The filler cap of a 40 L pesticide tank needs a seal. The neck's rim is a blown edge, 104 mm outside and about 99 inside, so not perfectly flat. The cap's ceiling is flat from 72 mm out to its wall at 105.6. When a bayonet turn of 18 degrees has closed the cap, 2.8 mm remain between ceiling and rim. The seal stays in the cap when it comes off, is wiped at every filling, and must close with a light turn of a gloved hand, around 80 N of squeeze. 40,000 a year.

A blown rim is uneven, and the hand's force is small, so the seal must be soft: closed-cell EPDM foam, which takes up hardly any water. The oils and solvents in some pesticides do swell it, so a ring that has grown or gone soft must be replaced. A solid rubber ring would need far more force to follow the same rim.

I make it 4 mm thick, so the closed gap of 2.8 squeezes it by 30%. On the rim's 800 mm² the 80 N give 0.1 MPa.

The outside is 105.8, a touch larger than the cap's wall, which centres the ring but doesn't hold it: the overlap is 0.2 mm, and a die cut in foam scatters by about 0.5, so by that fit alone some rings would drop out or stay on the neck. I therefore buy the strip with a self-adhesive back, of a grade that sticks to the cap's polypropylene; its film, about 0.1 mm, is counted in the 4 mm. The ring is pressed onto the clean, dry ceiling. Solvents that swell the foam can loosen the adhesive too, so a ring that lifts at an edge must also be replaced. The inside is 84, well within the rim, so the ring stays flat on the ceiling instead of being dragged into the neck as the cap turns. A flat ring needs no mould; it is cut from strip with a steel-rule die.

CAD program (FreeCAD, mm):

```python
"""Cap gasket."""

import FreeCAD as App
import Part
from FreeCAD import Vector


def washer(outer, inner, thick):
    return Part.makeCylinder(outer / 2, thick).cut(Part.makeCylinder(inner / 2, thick))


NECK_D = 104
GASKET = 4  # with the adhesive film on its upper face, toward the cap's ceiling
CAP_BORE = NECK_D / 2 + 1
CAP_GASKET = (2 * CAP_BORE - 0.2, NECK_D - 20, GASKET)

result = washer(*CAP_GASKET)
Part.show(result)
```
